Each load wheel of a ceiling-rail robot turns on a fixed stub that stands out from a side plate, called a cheek. Design that stub.

Measure from the cheek's inner face, along the wheel's axis toward the rail's web.

- Cheek: 27 mm thick, with a 12 mm H7 bore 18.5 mm deep from the inner face. A 6.6 mm hole goes on through it for an M6 × 20 screw from outside.
- Wheel: runs on two 10 × 26 × 8 mm ball bearings. Their outer faces lie 7 and 31 mm from the cheek, and they must be held both ways.
- Wheel load: 300 N across the axis, at 19 mm.
- Nothing may reach past 36 mm, where the rail's web can come.
- The wheel must come off without pressing the stub out of the cheek.
- Damp air, no regreasing.
- 480 a year.

A stub loaded at its free end needs a close fit and a broad seat at its root. I turn it from stainless 303, which resists the damp without a coat on the bearing seat, and passivate it.

An 18 mm long spigot of 12 mm fills the cheek's bore. An M6 thread in its end lets the outside screw pull an 18 mm collar hard against the cheek. A 14 mm step then meets the first bearing 7 mm out; it touches only the inner ring, so the wheel turns free.

The journal is 10 mm, a push fit, so that the wheel slides off by hand. A circlip in a 9.6 mm groove holds the second bearing. The end stands 33.8 mm out, inside the 36 mm allowed.

Stress is low: 300 N × 12 mm at the journal's shoulder gives 37 MPa, and 300 N × 19 mm at the spigot's root 34 MPa.

CAD program (FreeCAD, mm):

```python
"""Axle. z = 0 is the second bearing's outer face; z rises toward the cheek, whose inner face is z = 31."""

import FreeCAD as App
import Part
from FreeCAD import Vector

PITCH = {3: 0.5, 4: 0.7, 5: 0.8, 6: 1, 8: 1.25, 10: 1.5, 12: 1.75, 16: 2}
H6 = -0.008
BRACKET_W = 168
CHEEK_T = 27
SPIGOT_D = 12
SPIGOT_L = 18
WHEEL_W = 24
WHEEL_X = 26


def half_section(points):
    """The (radius, height) outline of a round piece."""
    corners = [Vector(x, 0, z) for x, z in points]
    return Part.Face(Part.makePolygon(corners + corners[:1]))


def holes(shape, places, d, depth):
    for place in places:
        shape = shape.cut(Part.makeCylinder(d / 2, depth, Vector(*place), Vector(0, 0, -1)))
    return shape


def tapped(shape, places, size, depth):
    """Blind threads, drilled three pitches deeper."""
    shape = holes(shape, places, size, depth)
    return holes(shape, places, size - PITCH[size], depth + 3 * PITCH[size])


collar, r = BRACKET_W / 2 - CHEEK_T - WHEEL_X, (10 + H6) / 2
spigot_r, top = SPIGOT_D / 2 - 0.01, collar + SPIGOT_L
axle = half_section([
    (0, -2.8), (r - 0.5, -2.8), (r, -2.3), (r, -1.1), (4.8, -1.1), (4.8, 0), (r, 0), (r, WHEEL_W), (7, WHEEL_W), (7, WHEEL_W + 3),
    (8.5, WHEEL_W + 3), (9, WHEEL_W + 3.5), (9, collar),
    (spigot_r, collar), (spigot_r, top - 0.5), (spigot_r - 0.5, top), (0, top),
]).revolve(Vector(0, 0, 0), Vector(0, 0, 1), 360)  # 6000 bearing seat, DIN 471 groove
axle = tapped(axle, [(0, 0, top)], 6, 14)

result = axle.removeSplitter()
Part.show(result)
```
